- Houses a mower's cutter motor and slides up and down with it, 15 mm each way from mid height. 8,000 a year.
- Datum: the cup's open lower face, at mid height.
- Motor: 57 mm in diameter, standing 66 above the datum. A 104 mm steel plate closes the cup from below with four screws on a 90 mm circle; a blade guard takes four more between them.
- Fixed drum around it: bore 76 mm at 46 above the datum, narrowing upward by 0.5 degrees a side. A rubber wiper under it, 74.4 mm in bore, rubs on the cup and keeps the wet out.
- M12 x 1.75 screw on the axis, turned by hand from above, that stays at its height: its end, 88 above the datum, carries a 15 mm washer, the lower stop, and a screw head, together 6 mm deep. A clip on it, 132 above, is the upper stop.
- The drum's roof, 133 to 136 above the datum, has a 6.25 mm hole 26.5 mm in front of the axis. Something through it must stop rotation and show the height, with its tip 172 above the datum.
- Motor torque 0.3 N m at most. Wet grass outside, dry inside. Leads leave near the top, on the left.

Height follows from the travel. At the upper end the lead screw's head comes down to 67 mm above the cup's lower face, 1 mm over the motor. The roof must then meet the clip, so the cup is 117 mm tall.

Glass-filled nylon is stiff and holds its shape near a warm motor. It slides less well than plain nylon, but the height is seldom changed. The outside tapers by 0.5 degrees, the same as the drum. That releases it from the mould and keeps the gap even from top to bottom: 0.27 mm a side at the highest setting, 0.53 at the lowest.

Nylon threads would wear, so the mould closes round a standard M12 steel nut in a hexagonal pocket, with a 2.5 mm lip under it. A 6 x 70 steel pin is moulded in beside it. It is key and height pointer in one, and the motor's 0.3 N m puts only 11 N on it. A hand that turns the screw on against a stop loads it more: 2 N m makes 75 N. At the lower stop this acts 33 mm above the cup's roof and bends the pin to about 120 MPa, which steel bears.

The flange at the foot is 3 mm thick, with eight blind bosses, so that no screw hole lets water in. A 13 mm notch at the top passes the leads.

The model, in build123d:

```python
"""Motor cup. The origin is on the cup's axis at ground level, so the brief's datum is at z = 69. x points forward and y to the left."""

import math
from build123d import *

CUTTER_X = 110
WALL = 3
CORNER_R, ROOT_R = 1.5, 0.75  # inside corners between walls, and at the roots of ribs and bosses
SHUT_OFF = 3.5  # the lean of edges along which a mould's halves shut on each other
PILOT = {4.8: 4.2, 4.2: 3.35, 2.9: 2.3, 2.2: 1.75}  # holes for thread-forming screws
BOSS_D = {4.8: 9.6, 4.2: 8.4, 2.9: 6.4, 2.2: 4.6}
MOTOR_Z = 69
CUP_FLANGE_R = 52
CUP_SCREW_R = 45
CUP_R = 38
CUP_Z = 186
CUP_DRAFT = 0.5
LEAD_SLOT = 13
BASE_SCREWS_AT, GUARD_SCREWS_AT = 45, 0  # degrees, four each
NUT_Z = 172
NUT_AF = 18
NUT_H = 10.8
NUT_LIP = (16, 2.5)
LEAD_D = 12
SLIDER_X = CUTTER_X + 26.5
SLIDER_D = 6
SLIDER_L = 70
SLIDER_TIP_Z = 241
CUT = Mode.SUBTRACT


def tan(degrees):
    return math.tan(math.radians(degrees))


def ring(r, count, start=45, x=0):
    return [(x + r * math.cos(a), r * math.sin(a)) for a in (math.radians(start + 360 * k / count) for k in range(count))]


def box_plan(x0, x1, y0, y1, r=0):
    return [(x0, y0, r), (x1, y0, r), (x1, y1, r), (x0, y1, r)]


def hexagon(flats):
    return [(x, y, 0) for x, y in ring(flats / math.sqrt(3), 6, 0)]


def outline(plan, z=0, inset=0):
    """The closed wire of a plan, at height z, moved inward by inset."""
    if sum(a[0] * b[1] - a[1] * b[0] for a, b in zip(plan, plan[1:] + plan[:1])) < 0:
        plan = plan[::-1]
    spots, corners, edges = [Vector(x, y, z) for x, y, _ in plan], [], []
    for k, spot in enumerate(spots):
        come, go = (spot - spots[k - 1]).normalized(), (spots[(k + 1) % len(spots)] - spot).normalized()
        turn = math.atan2(come.cross(go).Z, come.dot(go))
        inward = Vector(0, 0, 1).cross(come + go).normalized()
        spot = spot + inward * inset / math.cos(turn / 2)
        r = max(plan[k][2] - math.copysign(1, turn) * inset, 0.6) if plan[k][2] else 0
        reach = r * math.tan(abs(turn) / 2)
        corners.append((spot - come * reach, spot + inward * math.copysign(r / math.cos(turn / 2) - r, turn), spot + go * reach, r))
    for (start, middle, end, r), following in zip(corners, corners[1:] + corners[:1]):
        edges += [*([Edge.make_three_point_arc(start, middle, end)] if r else []), Edge.make_line(end, following[0])]
    return Wire(edges)


def prism(plan, z0, z1, draft=0, inset=0):
    """A plan at z0 carried to z1; a positive draft narrows it on the way."""
    if not draft:
        return Solid.extrude(Face(outline(plan, z0, inset)), (0, 0, z1 - z0))
    return Solid.make_loft([outline(plan, z0, inset), outline(plan, z1, inset + abs(z1 - z0) * tan(draft))], ruled=True)


def cone(x, y, z0, z1, d, draft=0):
    """A round of diameter d at z0 carried to z1; a positive draft narrows it on the way."""
    place = Plane((x, y, z0), x_dir=(1, 0, 0), z_dir=(0, 0, z1 - z0))
    if not draft:
        return Solid.make_cylinder(d / 2, abs(z1 - z0), place)
    return Solid.make_cone(d / 2, d / 2 - abs(z1 - z0) * tan(draft), abs(z1 - z0), place)


def boss(x, y, top, foot, screw):
    return cone(x, y, top, foot, BOSS_D[screw], -0.6)


def pilot(x, y, top, bottom, screw):
    return cone(x, y, top, bottom, PILOT[screw], 0.55)


def creases(shape, hollow=True, keep=lambda spot: True):
    """The sharp inside edges of a shape, or its sharp outside ones, that keep picks by their middles."""
    met, found = {}, []
    for face in shape.faces():
        for edge in (edge for edge in face.edges() if edge.length > 0.01):
            spot = edge.position_at(0.5)
            normal = face.normal_at(spot)
            other = met.setdefault(edge, normal)
            if other.dot(normal) < 0.8 and (other.cross(normal).dot(edge.tangent_at(0.5)) > 0) == hollow and keep(spot):
                found.append(edge)
    return found


def eased(shape, r, keep=lambda spot: True):
    """A solid with its outside edges rounded. As a cutter it leaves round inside corners."""
    return shape.solid().fillet(r, creases(shape, False, keep))


def cup_body(inset):
    return eased(cone(0, 0, MOTOR_Z - inset, CUP_Z - inset, 2 * (CUP_R - inset), CUP_DRAFT), CORNER_R + CUP_Z - NUT_Z - NUT_H - inset, lambda spot: spot.Z > NUT_Z)


def lead_slot(z, top):
    """The notch through which the motor's leads leave."""
    return prism(box_plan(-LEAD_SLOT / 2, LEAD_SLOT / 2, 27, 50), z, top + 1, -SHUT_OFF)


def cup_screws():
    return ring(CUP_SCREW_R, 4, BASE_SCREWS_AT) + ring(CUP_SCREW_R, 4, GUARD_SCREWS_AT)


def cup_inserts():
    """The nut and the slider, which the cup is moulded round."""
    return [prism(hexagon(NUT_AF), NUT_Z, NUT_Z + NUT_H), cone(SLIDER_X - CUTTER_X, 0, SLIDER_TIP_Z - SLIDER_L, SLIDER_TIP_Z, SLIDER_D)]


under, slider = NUT_Z + NUT_H, SLIDER_X - CUTTER_X
with BuildPart() as cup:
    add(cup_body(0))
    add(cone(0, 0, MOTOR_Z, MOTOR_Z + WALL, 2 * CUP_FLANGE_R, 0.6))
    fillet(creases(cup.part), CORNER_R)
    add([boss(x, y, MOTOR_Z + 14, MOTOR_Z + 1, 4.2) for x, y in cup_screws()])
    fillet(creases(cup.part), ROOT_R)
    add(cup_body(CUP_Z - under), mode=CUT)
    add(prism([(x, y, WALL) for x, y, _ in hexagon(NUT_AF + 6)], NUT_Z - NUT_LIP[1], under + 1, -1))
    fillet(creases(cup.part), CORNER_R)
    add(cone(slider, 0, SLIDER_TIP_Z - SLIDER_L - 2.5, under + 1, SLIDER_D + 5, -0.6))
    add(cup_inserts(), mode=CUT)
    add([cone(0, 0, NUT_Z, CUP_Z, LEAD_D + 0.6), cone(0, 0, NUT_Z, NUT_Z - NUT_LIP[1], NUT_LIP[0], -1), lead_slot(NUT_Z - 6, CUP_Z)], mode=CUT)
    add([pilot(x, y, MOTOR_Z, MOTOR_Z + 11.8, 4.2) for x, y in cup_screws()], mode=CUT)

result = cup.part
```
